Stiff and often wet thumbs press this grip of a nail clipper with up to 50 N. It is carried by a 3.2 mm steel wire hairpin whose two legs, 7.6 mm apart between centres, run back from the cranks at x = 0, splay by 15° from x = 43 and close in a loop of 7.5 mm centreline radius about x = 57.7, where the thumb presses. Stowed, its lower face rests on the catcher's roof, 2.8 mm below the wire's mid-plane at about x = 62; that same face is turned up for the thumb in use, while the other one shows a glued name plate, 24.4 × 8.6 × 0.3 mm with round ends, centred at x = 55.1. The pad should be at least 18 mm wide, without thin edges, and 300,000 are made a year.

Moulding ABS straight round the wire saves any fastening, and the loop locks the grip in place. The mould parts through the wire's middle, with 3° of draft to both faces. At 5.6 mm thick, the grip reaches the roof and covers the wire by up to 1.2 mm.

A 16.4 mm neck flares into a pad 24.4 mm wide, with its rim rounded to 1.8 mm. Lengthwise ribs at 1.9 mm pitch, 0.4 mm deep, give hold on both faces. The thumb's face is also dished by 1.9 mm, and a groove 1.8 mm deep cores out the thick neck between the legs.

The plate's recess is 0.45 mm deep, so the plate lies just below the surface, with 0.1 mm of room all round; 0.75 mm of plastic is left over the wire. Two mould pins hold the end of the loop and leave a 2 mm hole in each face. The plate covers the one that shows when stowed.

The part in CadQuery (millimetres):

```python
"""Grip."""

import cadquery as cq
from math import acos, cos, degrees, radians, sin, sqrt, tan

WIRE, LEG_Y = 3.2, 3.8
WIRE_R = 6.5
SPLAY, LOOP_R = 15, 7.5  # the loop that locks the grip
GRIP_X, NECK_W, FLARE_X, PAD_X, PAD_R, CORNER_R, RIM_R = 16, 16.4, 32, 57.7, 12.2, 2, 1.8
FIELD_X, FIELD_W, FIELD_FLARE_X, FIELD_PAD_X, FIELD_PAD_R, FIELD_CORNER_R = 17.8, 12.2, 38, 58.3, 10.3, 0.5
RIBS, RIB_PITCH, RIB_R = 11, 1.9, 0.95
GRIP_H, GRIP_DRAFT, RIB_H, RIB_SINK = 5.6, 3, 0.4, 0.02
DISH_R, DISH_DEPTH = 13, 1.9  # for the thumb
FLUTE_X, FLUTE_R, FLUTE_DEPTH = 21, 2.1, 1.8  # cores out the neck
PINCH_D = 2  # two pins of the mould pinch the end of the loop; the name plate hides the upper hole
PLATE_X, PLATE_L, PLATE_W = 55.1, 24.4, 8.6
PLATE_PLAY = 0.1
RECESS = 0.45


def step(point, length, angle):
    return point[0] + length * cos(radians(angle)), point[1] + length * sin(radians(angle))


SPLAY_X = PAD_X - LOOP_R / sin(radians(SPLAY)) + LEG_Y / tan(radians(SPLAY))


def make_lever():
    """The legs and the loop of the wire, as far as the grip holds them."""
    bend = WIRE_R * tan(radians(SPLAY / 2))
    path = (
        cq.Workplane("XY")
        .moveTo(0, LEG_Y)
        .lineTo(SPLAY_X - bend, LEG_Y)
        .tangentArcPoint(step((SPLAY_X, LEG_Y), bend, SPLAY), relative=False)
        .lineTo(*step((PAD_X, 0), LOOP_R, 90 + SPLAY))
        .tangentArcPoint((PAD_X + LOOP_R, 0), relative=False)
        .wire()
    )
    return (
        cq.Workplane("YZ", origin=(0, LEG_Y, 0))
        .circle(WIRE / 2)
        .sweep(path)
        .mirror("XZ", union=True)
    )


def paddle(front, width, flare_x, pad_x, pad_r, corner_r):
    """A straight neck that flares into a round pad."""
    half = width / 2
    flare_r = ((pad_x - flare_x) ** 2 + half**2 - pad_r**2) / (2 * (pad_r - half))
    x, y = step((pad_x, 0), pad_r, 90 + degrees(acos((flare_r + half) / (flare_r + pad_r))))
    return (
        cq.Workplane("XY")
        .moveTo(flare_x, half)
        .lineTo(front + corner_r, half)
        .tangentArcPoint((front, half - corner_r), relative=False)
        .lineTo(front, corner_r - half)
        .tangentArcPoint((front + corner_r, -half), relative=False)
        .lineTo(flare_x, -half)
        .tangentArcPoint((x, -y), relative=False)
        .threePointArc((pad_x + pad_r, 0), (x, y))
        .tangentArcPoint((flare_x, half), relative=False)
        .close()
    )


def grooves():
    """What lies between the ribs on one face of the grip."""
    half = sqrt(RIB_R**2 - (RIB_R + RIB_SINK - RIB_H) ** 2)  # of a rib, at its foot
    profile = cq.Workplane("YZ", origin=(0, 0, GRIP_H / 2)).moveTo(-PAD_R, -RIB_H)
    for i in range(RIBS):
        y = (i - (RIBS - 1) / 2) * RIB_PITCH
        profile = profile.lineTo(y - half, -RIB_H).threePointArc((y, -RIB_SINK), (y + half, -RIB_H))
    field = paddle(FIELD_X, FIELD_W, FIELD_FLARE_X, FIELD_PAD_X, FIELD_PAD_R, FIELD_CORNER_R).extrude(GRIP_H)
    return (
        profile.lineTo(PAD_R, -RIB_H)
        .lineTo(PAD_R, RIB_H)
        .lineTo(-PAD_R, RIB_H)
        .close()
        .extrude(PAD_X + PAD_R)
        .intersect(field)
    )


def grip_body():
    """The grip as the mould forms it, before the wire takes its room."""
    flute_z = FLUTE_DEPTH - GRIP_H / 2 - FLUTE_R
    plate = (
        cq.Workplane("XY", origin=(PLATE_X, 0, GRIP_H / 2 - RECESS))
        .slot2D(PLATE_L + 2 * PLATE_PLAY, PLATE_W + 2 * PLATE_PLAY)
        .extrude(GRIP_H)
    )
    dish = cq.Workplane("XZ", origin=(PAD_X, 0, DISH_DEPTH - GRIP_H / 2 - DISH_R)).sphere(DISH_R)
    # round at the neck, and open into the dish
    flute = (
        cq.Workplane("XY", origin=(0, 0, flute_z))
        .moveTo(PAD_X, 0)
        .lineTo(PAD_X, FLUTE_R)
        .lineTo(FLUTE_X, FLUTE_R)
        .tangentArcPoint((FLUTE_X - FLUTE_R, 0), relative=False)
        .close()
        .revolve(360, (0, 0, 0), (1, 0, 0))
    )
    pinch = cq.Workplane("XY", origin=(PAD_X + LOOP_R, 0, 0)).circle(PINCH_D / 2).extrude(GRIP_H, both=True)
    return (
        paddle(GRIP_X, NECK_W, FLARE_X, PAD_X, PAD_R, CORNER_R)
        .extrude(GRIP_H / 2, taper=GRIP_DRAFT)
        .faces(">Z")
        .edges()
        .fillet(RIM_R)
        .cut(grooves())
        .mirror("XY", union=True)  # the thumb's face is ribbed too
        .cut(plate)
        .cut(dish)
        .cut(flute)
        .cut(pinch)
    )


result = grip_body().cut(make_lever())
```
